This part closes a warehouse robot's body at the top and carries its rim and decks. Coordinates in mm are from the robot's middle, x toward the rear.

- It rests on Ø16 posts with M6 threads at (±135, ±290), and on Ø24 posts with M12 threads at (-659, ±161) and (651, ±215).
- A lift plate rises through it: x from -470 to 353, 608 wide, but 486 wide between x = ±234. Round ears of R40 stand at (±293, ±287).
- The covers' inner faces enclose 1,588 × 720, corners R131.
- The rim is phenolic laminate, 33 high and at least 50 wide, in lengths up to 1,219. It takes M5 screws from below. A light strip lies in a groove along its top, 10 wide, which leaves 14 of laminate under it; the strip's lead, Ø4, comes down at (791.5, 0).
- Decks stand on M4 standoffs; a person may step on them (1 kN). Under the front and the rear deck lies a bar, held to this part by an M4 screw at each end: at (-491, ±272) and (372, ±272).
- Under this part hang 10 cover brackets of 4.76 plate and 16 cable hangers of 3.42 sheet, each by a tab 14 wide.
- Batteries and electronics must be reached from above, within 240 of the centre line out to x = ±630.
- The two batteries, 287 wide, stand up into this part's opening and are lifted out through it. The front one reaches x = -675 and the rear one 637, and their plugs 24 further. An aerial, Ø10, stands up through it at (686, 46).
- -25 to 45 °C. 50 a year.

The part is a ring with many holes that must agree with each other. One laser-cut plate, 4.76 mm S235, holds them all in their places.

Its outline stays 0.2 mm inside the covers. The opening follows the lift plate at 3 mm, with R43 notches round the ears. Beyond the lift it runs on over the batteries and electronics.

At the notches only 30 mm of ring is left, with a section modulus of 113 mm³. It cannot carry a person over the spans between posts, so the rim is screwed on and does the bending there.

Laminate and steel do not shrink quite alike, so the rim's M5 screws pass Ø6.6 holes. The standoffs and the deck bars' end screws go into M4 threads in the plate. Post screws go in from above, so the frame can be lifted off with its rim.

Slots take the tabs of brackets and cable hangers, which are welded on before coating.

CAD program (FreeCAD, mm):

```python
"""Top frame."""

import FreeCAD as App
import Part
from FreeCAD import Vector

LENGTH = 1639
WIDTH = 771
GAUGE_14 = 1.9
GAUGE_10 = 3.42
PLATE_5 = 4.76
PLATE_6 = 6.35
TAB_PLAY = 0.2
CLEAR = {3: 3.4, 4: 4.5, 5: 5.5, 6: 6.6, 8: 9, 10: 11, 12: 13.5}
BUMPER_OUT = 23.5
HALF_L, HALF_W, BODY_R = LENGTH / 2 - BUMPER_OUT, WIDTH / 2 - BUMPER_OUT, 133
CORNER_X, CORNER_Y = HALF_L - BODY_R, HALF_W - BODY_R
COVER_T = GAUGE_14
COVER_TAIL = 20
SEAM_X, SEAM_Y = CORNER_X - COVER_TAIL, CORNER_Y - COVER_TAIL
STRIP_LEAD_IN, STRIP_LEAD_D = 4.5, 5  # the rim's hole for its light strip's lead: from the covers' outside, and diameter
RIM_SCREW_IN = 25
RIM_SIDE_SCREWS, RIM_END_SCREWS, RIM_CORNER_SCREW = (-560, -190, 190, 560), (-130, 130), 35
RIM_NOTCH_R = 43
DECK_GAP = 3
LIFT_FRONT, LIFT_REAR, LIFT_HALF_W, WAIST_X, WAIST_Y, WAIST_R = -470, 353, 304, 234, 243, 18
FRONT_BAR_X = -491
REAR_BAR_X = 372
BAR_END_Y = 272
CUT_Z, CUT_H = -1, PLATE_5 + 2  # cutters run past both faces of the plate


def both(*points):
    """Points and their mirror images about the long axis."""
    return [(x, side * y) for x, y in points for side in ((-1, 1) if y else (1,))]


def four(x, y):
    return both((-x, y), (x, y))


def around(centres, points):
    return [(cx + x, cy + y) for cx, cy in centres for x, y in points]


def negated(points):
    """Points half a turn round the middle."""
    return [(-x, -y) for x, y in points]


def half_turned(points):
    """Points, and the same half a turn round the middle."""
    return [*points, *negated(points)]


FRONT_DECK_POSTS, REAR_DECK_POSTS = both((-723, 133), (-532, 287)), both((724, 126), (452, 287), (414, 287))
INSERT_POSTS = [(side * x, y) for x, y in ((213, 283), (160, 262), (113, 287)) for side in (-1, 1)] + [(0, 262)]
DECK_POSTS = FRONT_DECK_POSTS + REAR_DECK_POSTS + half_turned(INSERT_POSTS)
BAR_ENDS = both((0, BAR_END_Y))
JACK_X = 293
CONE_Y = 287
CONES = four(JACK_X, CONE_Y)
SPRUNG_X = 540
NOSE_Y = 144
NOSE_OUT = NOSE_Y + PLATE_5
BRIDGE_HALF = 93
BRIDGE_OUT = BRIDGE_HALF + PLATE_6
BRACKET_TAB = 14
RING_IN = COVER_T + 0.2
RING_BAY = [(750, 60), (718, 100), (718, 146), (636, 146), (636, 250)]
POSTS = four(135, 290)
HOIST_D = 24
HOIST_POSTS = both((-659, NOSE_OUT + HOIST_D / 2), (SPRUNG_X + BRIDGE_OUT + HOIST_D / 2, 215))
HANGERS = [p for x in (85, 225, 350, 520) for p in four(x, 342.5)]


def upright_edges(shape):
    return [e for e in shape.Edges if e.BoundBox.ZLength > PLATE_5 / 2]


def prism(points):
    """A cutter through the plate, from the corners of its outline."""
    corners = [Vector(x, y, CUT_Z) for x, y in points]
    return Part.Face(Part.makePolygon(corners + corners[:1])).extrude(Vector(0, 0, CUT_H))


def plan(out=0):
    """A plate of the body's outline, so much further out."""
    x, y = HALF_L + out, HALF_W + out
    plate = Part.makeBox(2 * x, 2 * y, PLATE_5, Vector(-x, -y, 0))
    return plate.makeFillet(BODY_R + out, upright_edges(plate))


def holes(points, d):
    return [Part.makeCylinder(d / 2, CUT_H, Vector(x, y, CUT_Z)) for x, y in points]


def flipped(points):
    """Points of the plan, as seen from below."""
    return [(x, -y) for x, y in points]


RIM_CORNER_SCREWS = [(BODY_R - RIM_SCREW_IN, -RIM_CORNER_SCREW), (-RIM_CORNER_SCREW, BODY_R - RIM_SCREW_IN)]


def lift_half(inset=0):
    """The left half of the lift plate's edge, from front to rear, so much further in."""
    front, rear, side, x, y = LIFT_FRONT + inset, LIFT_REAR - inset, inset - LIFT_HALF_W, WAIST_X + inset, inset - WAIST_Y
    return [(front, side), (-x, side), (-x, y), (x, y), (x, side), (rear, side)]


def lift_outline(inset, waist_r, corner_r=3):
    half = lift_half(inset)
    outline = prism(half + flipped(half)[::-1])
    waist = [e for e in upright_edges(outline) if abs(abs(e.CenterOfMass.y) + half[2][1]) < 0.01]
    outline = outline.makeFillet(waist_r, waist)
    corners = [e for e in upright_edges(outline) if abs(abs(e.CenterOfMass.y) + half[0][1]) < 0.01]
    return outline.makeFillet(corner_r, corners)


BRACKET_SPOTS = [(x, y, 0) for x, y in four(SEAM_X, HALF_W - COVER_T - PLATE_5 / 2)] + [(x, y, 90) for x, y in four(HALF_L - COVER_T - PLATE_5 / 2, SEAM_Y)]
RIM_SCREWS = (both(*[(x, HALF_W - RIM_SCREW_IN) for x in RIM_SIDE_SCREWS]) + half_turned([(HALF_L - RIM_SCREW_IN, y) for y in RIM_END_SCREWS][:1])
              + half_turned([(HALF_L - RIM_SCREW_IN, y) for y in RIM_END_SCREWS][1:])
              + [p for x, y in RIM_CORNER_SCREWS for p in four(CORNER_X + x, CORNER_Y + y)])
RING_THREADS = DECK_POSTS + around([(FRONT_BAR_X, 0), (REAR_BAR_X, 0)], BAR_ENDS)


def tab_slots(spots, length, thickness):
    l, t = length + TAB_PLAY, thickness + TAB_PLAY
    slot = Part.makeBox(l, t, CUT_H, Vector(-l / 2, -t / 2, CUT_Z))
    return [slot.rotated(Vector(0, 0, 0), Vector(0, 0, 1), turn).translated(Vector(x, y, 0)) for x, y, turn in spots]


def lead_notch():
    """The notch in the rear edge, round at its inner end and open outwards."""
    x, r = HALF_L - STRIP_LEAD_IN, (STRIP_LEAD_D + 3) / 2
    top, bottom = Vector(x, r, CUT_Z), Vector(x, -r, CUT_Z)
    end = Part.Arc(top, Vector(x - r, 0, CUT_Z), bottom).toShape()
    sides = Part.makePolygon([bottom, Vector(HALF_L, -r, CUT_Z), Vector(HALF_L, r, CUT_Z), top])
    return Part.Face(Part.Wire([end] + sides.Edges)).extrude(Vector(0, 0, CUT_H))


frame = plan(-RING_IN)
frame = frame.cut(lift_outline(-DECK_GAP, WAIST_R - DECK_GAP))
frame = frame.cut(holes(CONES, 2 * RIM_NOTCH_R))

# over the batteries and the electronics
side = RING_BAY + [(-x, y) for x, y in RING_BAY[::-1]]
middle_x = WAIST_X + DECK_GAP
middle = Part.makeBox(2 * middle_x, WIDTH, CUT_H, Vector(-middle_x, -WIDTH / 2, CUT_Z))
frame = frame.cut(prism(side + flipped(side)[::-1]).cut(middle))

slots = tab_slots(BRACKET_SPOTS + [(x, y, 0) for x, y in both((0, BRACKET_SPOTS[0][1]))], BRACKET_TAB, PLATE_5)
slots += tab_slots([(x, y, 90) for x, y in HANGERS], BRACKET_TAB, GAUGE_10)
frame = frame.cut(slots)
frame = frame.cut(lead_notch())  # for the light strip's lead

drilled = holes(RING_THREADS, 4)
drilled += holes(POSTS, CLEAR[6])
drilled += holes(HOIST_POSTS, CLEAR[12])
drilled += holes(RIM_SCREWS, CLEAR[6])  # wide for their M5: the rim shrinks in the cold
frame = frame.cut(drilled)

result = frame.removeSplitter()
Part.show(result)
```
